The base holds a 240 kg grinding robot on four M16 anchors on a 360 mm square, and carries the fixed side of its vertical joint; heights are from the floor and radii from that joint's axis. The joint's reducer comes down to 178 mm with a 160 mm round output, twelve M12 threads on a 128 mm circle and an 8 mm dowel at 35 mm, while the turning skirt above has a 202 mm radius and ends at 210 mm. A 40 mm buffer hangs 20 mm below the skirt at 164 mm radius and must be stopped 167° either side of the connector plate, with up to 110 kN; cables roll in an energy chain between radii of 110 and 153 mm, whose trough and fixed end take five M6 screws in the bottom of the well, and a 232 by 168 mm connector plate stands 218 mm beside the axis, centred at 104 mm. Apart from that blow, overturning and twist reach 3,200 N m, in grinding dust; 300 a year. The reducer's old grease drains from the middle of its output, through an 8 mm tube that must come out from under the bolted base.

Pedestal, cable well, stop and anchor seats all have to be one stiff piece, and at 300 a year a sand casting in ductile iron gives that without welds. Two cores form it: one for the well round the pedestal, one for the hollow beneath. Through that hollow the reducer's screws go up from below, through an 18 mm web.

The foot is 434 mm square to take the anchors, and flows into a round rim under the skirt. Walls are about 12 mm. The rim ends at 208 mm, 2 mm below the skirt, with a 390 mm seat for a lip seal.

The stop is a tooth that begins at about 155 mm radius, outside the cables. Its section is about 36 by 32 mm, so 110 kN shears it at about 95 MPa. A rib carries it down to the floor, and slopes back to 180 mm to clear the cables. Floor, rim, pedestal, anchor seats and connector pad are milled; the rest stays as cast and is painted.

The part in build123d (millimetres):

```python
"""Base."""

import math
from functools import cache
from typing import NamedTuple
from build123d import *

WAIST_RANGE = (-165, 165)
OVERRUN = 2  # from the end of a range to its buffered stop
STOCK = 3  # on cast faces that are machined
PLAY = 0.03
CAST_BREAK = 0.5
BUFFER_D = 40


class Thread(NamedTuple):
    pitch: float
    clearance: float
    head: float
    key: float
    sunk: float


METRIC = {
    3: Thread(0.5, 3.4, 5.5, 2.5, 6),
    4: Thread(0.7, 4.5, 7, 3, 8),
    5: Thread(0.8, 5.5, 8.5, 4, 10),
    6: Thread(1, 6.6, 10, 5, 12),
    8: Thread(1.25, 9, 13, 6, 16),
    10: Thread(1.5, 11, 16, 8, 20),
    12: Thread(1.75, 13.5, 18, 10, 20),
}
POINT = math.tan(math.radians(20))  # of a 140 degree drill


def polar(r, degrees):
    return r * math.cos(math.radians(degrees)), r * math.sin(math.radians(degrees))


def ring_of(d, count, start=0):
    return [polar(d / 2, start + 360 * k / count) for k in range(count)]


def grid(xs, ys):
    return [(x, y) for x in xs for y in ys]


def mirrored(spots):
    return [(x, -y) for x, y in spots]


def disc(d, x=0, y=0):
    return [(x, y, d / 2)]


def oblong(x0, x1, y0, y1, r):
    return [(x1 - r, y0 + r, r), (x1 - r, y1 - r, r), (x0 + r, y1 - r, r), (x0 + r, y0 + r, r)]


def centred(wide, high, r, x=0, y=0):
    return oblong(x - wide / 2, x + wide / 2, y - high / 2, y + high / 2, r)


def rounded(corners):
    """The circles that round a polygon's corners (x, y, radius), anticlockwise; a hollow corner's radius comes out negative."""
    circles = []
    for before, (x, y, r), after in zip(corners[-1:] + corners, corners, corners[1:] + corners):
        a, b = Vector(before[0] - x, before[1] - y).normalized(), Vector(after[0] - x, after[1] - y).normalized()
        centre = Vector(x, y) + (a + b).normalized() * (r / math.sin(math.radians(a.get_angle(b)) / 2))
        circles.append((centre.X, centre.Y, r if b.cross(a).Z > 0 else -r))
    return circles


def shrunk(outline, by):
    return [(x, y, r - by) for x, y, r in outline]


def arcs(outline, inset=0):
    """An outline is a band laid anticlockwise round circles (x, y, r). Gives each arc: centre, radius, and the outward direction at both ends."""
    pairs = zip(outline, outline[1:] + outline)
    out = [math.degrees(math.atan2(v - y, u - x) - math.acos((r - s) / math.hypot(u - x, v - y))) for (x, y, r), (u, v, s) in pairs]
    return [(x, y, r - inset, a, a + (b - a) % 360 - 360 * (r < 0)) for (x, y, r), a, b in zip(outline, out[-1:] + out, out)]


def wire(outline, at=Plane.XY, inset=0):
    if len(outline) == 1:
        x, y, r = outline[0]
        return Wire.make_circle(r - inset, shifted(at, x, y))
    spans = [[at.from_local_coords(Vector(x, y) + Vector(polar(r, t))) for t in (a, (a + b) / 2, b)] for x, y, r, a, b in arcs(outline, inset)]
    return Wire([e for s, t in zip(spans, spans[1:] + spans) for e in (Edge.make_three_point_arc(*s), Edge.make_line(s[2], t[0]))])


def sketch(outline, at=Plane.XY, inset=0):
    return Face(wire(outline, at, inset))


def prism(outline, at, height, inset=0):
    return Solid.extrude(sketch(outline, at, inset), at.z_dir * height)


def turned(profile, at=Plane.XY):
    """A solid of revolution about the plane's z, from (radius, z) corners."""
    section = Face(Wire.make_polygon([at.from_local_coords((r, 0, z)) for r, z in profile]))
    return Solid.revolve(section, 360, Axis(at.origin, at.z_dir))


def steps(*rows):
    """Corners of a stepped shaft or bore, from (diameter, z from, z to)."""
    return [(d / 2, z) for d, *ends in rows for z in ends]


def shifted(at, x, y, z=0):
    return Plane(at.from_local_coords((x, y, z)), at.x_dir, at.z_dir)


def flipped(at, z=0):
    return Plane(at.from_local_coords((0, 0, z)), at.x_dir, -at.z_dir)


def far(y, x=0, z=0):
    """A face that looks toward +y; its x and y are the link's x and -z."""
    return Plane((x, y, z), (1, 0, 0), (0, 1, 0))


def level(z, x=0, y=0):
    return Plane((x, y, z))


class Facing(NamedTuple):
    """An open flat face."""
    name: str
    at: Plane
    outline: list
    stock: float = STOCK

    def cutters(self):
        return [prism(self.outline, self.at, self.stock + 1)]


class Pocket(NamedTuple):
    name: str
    at: Plane
    outline: list
    depth: float

    def cutters(self):
        return [prism(self.outline, self.at, -self.depth)]


class Bore(NamedTuple):
    """A round seat with a flat floor. lead: its chamfer; cored: the hole that is there already."""
    name: str
    at: Plane
    d: float
    depth: float
    lead: float = 0
    cored: float = 0

    def cutters(self):
        mouth = [(self.d / 2 + self.lead, 0), (self.d / 2, -self.lead)] if self.lead else [(self.d / 2, 0)]
        return [turned([(0, 0), *mouth, (self.d / 2, -self.depth), (0, -self.depth)], self.at)]


class Holes(NamedTuple):
    """Drilled holes. sunk: diameter and depth of a counterbore."""
    name: str
    at: Plane
    spots: list
    d: float
    depth: float
    sunk: tuple = ()
    reamed: bool = False

    def cutters(self):
        rows = [(self.sunk[0], 0, -self.sunk[1]), (self.d, -self.sunk[1], -self.depth)] if self.sunk else [(self.d, 0, -self.depth)]
        if self.reamed:
            rows.append((self.d - 0.2, -self.depth, -self.depth - 1))
        profile = [(0, 0), *steps(*rows), (0, rows[-1][2] - rows[-1][0] / 2 * POINT)]
        return [turned(profile, shifted(self.at, *spot)) for spot in self.spots]


class SpotFaces(NamedTuple):
    """Flat seats for screw heads, sunk into a slope."""
    name: str
    at: Plane
    spots: list
    d: float
    depth: float

    def cutters(self):
        return [prism(disc(self.d, *spot), self.at, -self.depth) for spot in self.spots]


class Tapped(NamedTuple):
    """Threaded holes; the tap drill goes three pitches further, or to drilled."""
    name: str
    at: Plane
    spots: list
    m: float
    depth: float
    fine: float = 0
    drilled: float = 0

    @property
    def pitch(self):
        return self.fine or METRIC[self.m].pitch

    @property
    def core(self):
        return round(self.m - self.pitch + 0.01, 1), self.drilled or self.depth + 3 * self.pitch

    def cutters(self):
        d, deep = self.core
        profile = [(0, 0), *steps((self.m, 0, -self.depth), (d, -self.depth, -deep)), (0, -deep - d / 2 * POINT)]
        return [turned(profile, shifted(self.at, *spot)) for spot in self.spots]

    def threads(self):
        ends = [[list(self.at.from_local_coords((*spot, z))) for z in (0, -self.depth)] for spot in self.spots]
        return [{"male": False, "d": self.m, "pitch": self.pitch, "from": a, "to": b} for a, b in ends]


class Break(NamedTuple):
    """A 45 degree break round a machined face, whose outlines may overlap. spare: stretches where metal stands in the cutter's way."""
    name: str
    at: Plane
    outlines: list
    spare: list = []
    size: float = CAST_BREAK

    def cutters(self):
        low = self.size + 0.5
        stays = [Solid.make_loft([wire(outline, self.at.offset(z), self.size + z) for z in (-low - 0.5, 0.2)], ruled=True) for outline in self.outlines]
        stays += [prism(outline, self.at.offset(1), -low - 2) for outline in self.spare]
        return [solid for outline in self.outlines for solid in prism(outline, self.at.offset(-low), low + 0.1, -0.4).cut(*stays).solids()]


def dowel_slot(name, at, spot, d, depth):
    """The pilot centres the piece and the dowel only clocks it, so its hole is drawn out 0.5 toward the axis and away."""
    r, angle = math.hypot(*spot), math.degrees(math.atan2(spot[1], spot[0]))
    return Pocket(name, at, [(*polar(r + out, angle), (d + PLAY) / 2) for out in (-0.5, 0.5)], depth)


def screw_holes(name, at, spots, m, depth, sunk=0):
    return Holes(name, at, spots, METRIC[m].clearance, depth, (METRIC[m].sunk, sunk) if sunk else ())


def zero_notch(at, r, degrees=0):
    """Half of a joint's zero mark: at zero, a 4 mm gauge lies in the notches of both links."""
    return Pocket("zero notch", at, [(*polar(r + out, degrees), 2) for out in (2, 12)], 5)


def buffer_angle(r):
    """Half of the angle that a buffer takes up at r from its joint's axis."""
    return math.degrees(math.asin(BUFFER_D / 2 / r))


def cut(*features):
    """Takes the features out of the part that is being built."""
    for feature in features:
        add(feature.cutters(), mode=Mode.SUBTRACT)


class Cycloid(NamedTuple):
    """A two-stage cycloidal reducer. z = 0 is its flange's seat, +z the output side."""
    flange: float
    thick: float
    body: float
    rear: float
    length: float
    circle: float
    m: int
    count: int
    carrier: float
    out_circle: float
    out_m: int
    out_count: int

    @property
    def case_spots(self):
        return ring_of(self.circle, self.count, 180 / self.count)

    @property
    def out_spots(self):
        return ring_of(self.out_circle, self.out_count, 180 / self.out_count)


DA45 = Cycloid(221, 22, 186, 18, 62, 204, 10, 16, 160, 128, 12, 12)
CARRIER_WEB, CARRIER_PILOT = 18, 5
CARRIER_DOWEL = (35, 0)
WAIST_SEAT_Z = 240
DRIVE_1 = Plane((0, 0, WAIST_SEAT_Z), (0, -1, 0), (0, 0, -1))


def carrier_seat(name, at, rv):
    """at: the carrier's face, looking at the carrier."""
    spots = [(x, -y) for x, y in rv.out_spots]
    return [
        Bore(f"{name} carrier pilot H7", at.offset(CARRIER_PILOT), rv.carrier, CARRIER_PILOT, 1),
        screw_holes(f"{name} carrier screws", at, spots, rv.out_m, CARRIER_WEB + 5),
        dowel_slot(f"slot for the {name} dowel", at, CARRIER_DOWEL, 8, 11),
        Tapped(f"{name} grease drain", at, [(0, 0)], 10, CARRIER_WEB + 5, fine=1),
    ]


BASE_HIGH, FOOT_HALF, FOOT_HIGH, FOOT_CORNER = 208, 217, 25, 30
BASE_ROWS = [(FOOT_HIGH, 216, FOOT_CORNER), (40, 214, 74), (62, 210.5, 134), (90, 206.5, 169), (125, 203.5, 187), (165, 201.5, 195), (BASE_HIGH + STOCK, 200, 198)]  # z, half width, corner
BASE_ROOM_ROWS = [(16, 200, 150), (60, 198, 150), (110, 193, 168), (160, 190, 184), (BASE_HIGH + 30, 187, 186)]
ANCHORS, ANCHOR_HOLE, ANCHOR_POCKET, ANCHOR_SEAT = grid((-180, 180), (-180, 180)), 18, 38, 30  # for M16 anchors
PEDESTAL_TOP = WAIST_SEAT_Z - DA45.length
PANEL_Y = 218
PANEL_Z = 104
PANEL_WIDE = 232
PANEL_HIGH = 168
PANEL = far(PANEL_Y, 0, PANEL_Z)
PANEL_WINDOW, PANEL_SPOTS = (200, 136), grid((-108, 0, 108), (-76, 76))  # the energy chain comes out through the window
PAD_HALF, PAD_TOP = PANEL_WIDE / 2 + 7, PANEL_Z + PANEL_HIGH / 2 + 3
PAD_FACE = rounded([(side * (PAD_HALF - less), PANEL_Z - z, r) for side in (1, -1) for less, z, r in ((5.4, PAD_TOP, 1), (2.2, PAD_TOP / 2, 80), (0, 0, 1))[::side]])
BASE_EARTH = (70, 93)  # on the pad, for the cabinet's earth lead
DRAIN_TUBE, DRAIN_END = 8, 232  # brings the waist's old grease out from under the bolted base
WAIST_SEAL_D, WAIST_SEAL_DEEP, WAIST_ZERO = 390, 4, -15
WAIST_BUFFER_R = 164  # the buffer hangs under the far side of the turret, and the lug stands inside the near wall
WAIST_LUG_HALF = 180 - WAIST_RANGE[1] - OVERRUN - buffer_angle(WAIST_BUFFER_R)
WAIST_LUG_R, WAIST_LUG_TOP, WAIST_SHELF = 155.5, BASE_HIGH - WAIST_SEAL_DEEP - 1, (14, 166, 187)  # the lug is a tooth on a shelf: half angle, bottom, top
WAIST_RIB_R = 180  # a rib carries the shelf down to the floor, and slopes back to this radius, clear of the chain's trough
WAIST_LUG = rounded([(*polar(r, -90 + side * WAIST_LUG_HALF), 3) for r, side in ((WAIST_LUG_R, -1), (205, -1), (205, 1), (WAIST_LUG_R, 1))])
WAIST_LUG_FOOT, WAIST_RIB_FOOT = [
    rounded([(*polar(r, -90 + a), 3) for r, a in ((inner, -WAIST_LUG_HALF - 3), (205, -WAIST_SHELF[0]), (205, WAIST_SHELF[0]), (inner, WAIST_LUG_HALF + 3))]) for inner in (WAIST_LUG_R - 0.5, WAIST_RIB_R)]
WELL_FLOOR, TROUGH_SPOTS = BASE_ROOM_ROWS[0][0], [polar(164, a) for a in (10, -60, -170)]
CHAIN_START = 45
CHAIN_SPOTS = grid([160], (-12, 12))
ANCHOR_SPOTS = [polar(math.hypot(x, y), CHAIN_START + math.degrees(math.atan2(y, x))) for x, y in CHAIN_SPOTS]


def square_loft(rows):
    return Solid.make_loft([wire(oblong(-half, half, -half, half, r), level(z)) for z, half, r in rows])


@cache
def base_skin():
    _, half, r = BASE_ROWS[0]
    pad = [(-STOCK, PANEL_Y + 6, PAD_HALF), (PAD_TOP, PANEL_Y + 2, PAD_HALF - 4)]
    with BuildPart() as skin:
        loft([sketch(oblong(-w, w, -w, w, r + w - half), level(z)) for z, w in ((-STOCK, FOOT_HALF), (FOOT_HIGH, half))], ruled=True)
        add(square_loft(BASE_ROWS))
        loft([sketch(oblong(-w, w, 120, y, 6), level(z)) for z, y, w in pad], ruled=True)  # connector pad
    return skin.part


@cache
def base_rooms():
    """The cable well round the pedestal, and the hollow under it."""
    top, web = PEDESTAL_TOP + CARRIER_PILOT + STOCK, PEDESTAL_TOP - CARRIER_WEB - STOCK
    with BuildPart() as well:
        add(square_loft(BASE_ROOM_ROWS))
        wide, high = PANEL_WINDOW[0] / 2 + 6, PANEL_WINDOW[1] + 12
        add(prism(oblong(-wide, wide, 120, PANEL_Y - 12, 8), level(PANEL_Z - high / 2), high))
        add(turned([(0, 10), (116, 10), (104, 22), (100, 34), (91, top), (0, top)]), mode=Mode.SUBTRACT)
        _, bottom, shelf = WAIST_SHELF
        add(prism(WAIST_LUG, level(shelf), WAIST_LUG_TOP - shelf), mode=Mode.SUBTRACT)
        loft([sketch(WAIST_RIB_FOOT, level(WELL_FLOOR)), sketch(WAIST_LUG_FOOT, level(bottom)), sketch(WAIST_LUG_FOOT, level(shelf))], ruled=True, mode=Mode.SUBTRACT)
    return well.part, turned([(0, -30), (98, -30), (97, 0), (89.5, 8), (89, 20), (80, web - 4), (76, web), (0, web)])  # its mouth flares, so that the pedestal's foot is no heavier than the floor


ANCHOR_POCKETS = SpotFaces("anchor pockets", level(95), ANCHORS, ANCHOR_POCKET, 95 - ANCHOR_SEAT)
BASE_UNDER = [
    Facing("floor face", flipped(level(0)), oblong(-226, 226, -226, 226, 5), 6),
    SpotFaces("screw seats in the pedestal", flipped(level(PEDESTAL_TOP - CARRIER_WEB - STOCK - 1)), [(0, 0), *DA45.out_spots], 22, STOCK + 1),
    Pocket("channel for the drain tube", flipped(level(0)), [(0, -80, DRAIN_TUBE / 2 + 1.5), (0, -DRAIN_END, DRAIN_TUBE / 2 + 1.5)], DRAIN_TUBE + 2),
    Tapped("trough and anchor screws", flipped(level(0)), mirrored(TROUGH_SPOTS + ANCHOR_SPOTS), 6, WELL_FLOOR + 2, drilled=WELL_FLOOR + 4),
    Break("floor face", flipped(level(0)), [shrunk(centred(2 * FOOT_HALF, 2 * FOOT_HALF, FOOT_CORNER + 1), 0.1), oblong(-PAD_HALF, PAD_HALF, -PANEL_Y, -120, 1)]),
]
BASE_TOP = [
    Facing("top rim", level(BASE_HIGH), disc(420)),
    Bore("seat of the waist seal", level(BASE_HIGH), WAIST_SEAL_D, WAIST_SEAL_DEEP, 0.5, 366),
    zero_notch(level(BASE_HIGH), 197.5, WAIST_ZERO),
    Facing("pedestal", level(PEDESTAL_TOP + CARRIER_PILOT), disc(186)),
    *carrier_seat("waist", flipped(DRIVE_1, DA45.length), DA45),
    ANCHOR_POCKETS,
    Holes("anchor holes", level(ANCHOR_SEAT), ANCHORS, ANCHOR_HOLE, ANCHOR_SEAT + 0.3),
    Break("top rim", level(BASE_HIGH), [centred(2 * half, 2 * half, corner) for _, half, corner in BASE_ROWS[-1:]]),
]
BASE_BACK = [
    Facing("connector pad", PANEL, oblong(-130, 130, -95, 110, 5), 6.5),
    Pocket("connector window", PANEL, centred(*PANEL_WINDOW, 12), 13),
    Tapped("connector plate screws", PANEL, PANEL_SPOTS, 5, 8),
    Tapped("earth screw", PANEL, [BASE_EARTH], 5, 9),
    Break("connector pad", PANEL, [PAD_FACE], [centred(2 * FOOT_HALF, 2 * FOOT_HIGH, 1, 0, PANEL_Z)]),
]

with BuildPart() as base:
    add(base_skin())
    add(list(base_rooms()), mode=Mode.SUBTRACT)
    cut(*BASE_UNDER, *BASE_TOP, *BASE_BACK)
    chamfer([rim for rim in base.edges().filter_by(GeomType.BSPLINE) if rim.is_closed], CAST_BREAK)  # round the anchor pockets

result = base.part
```
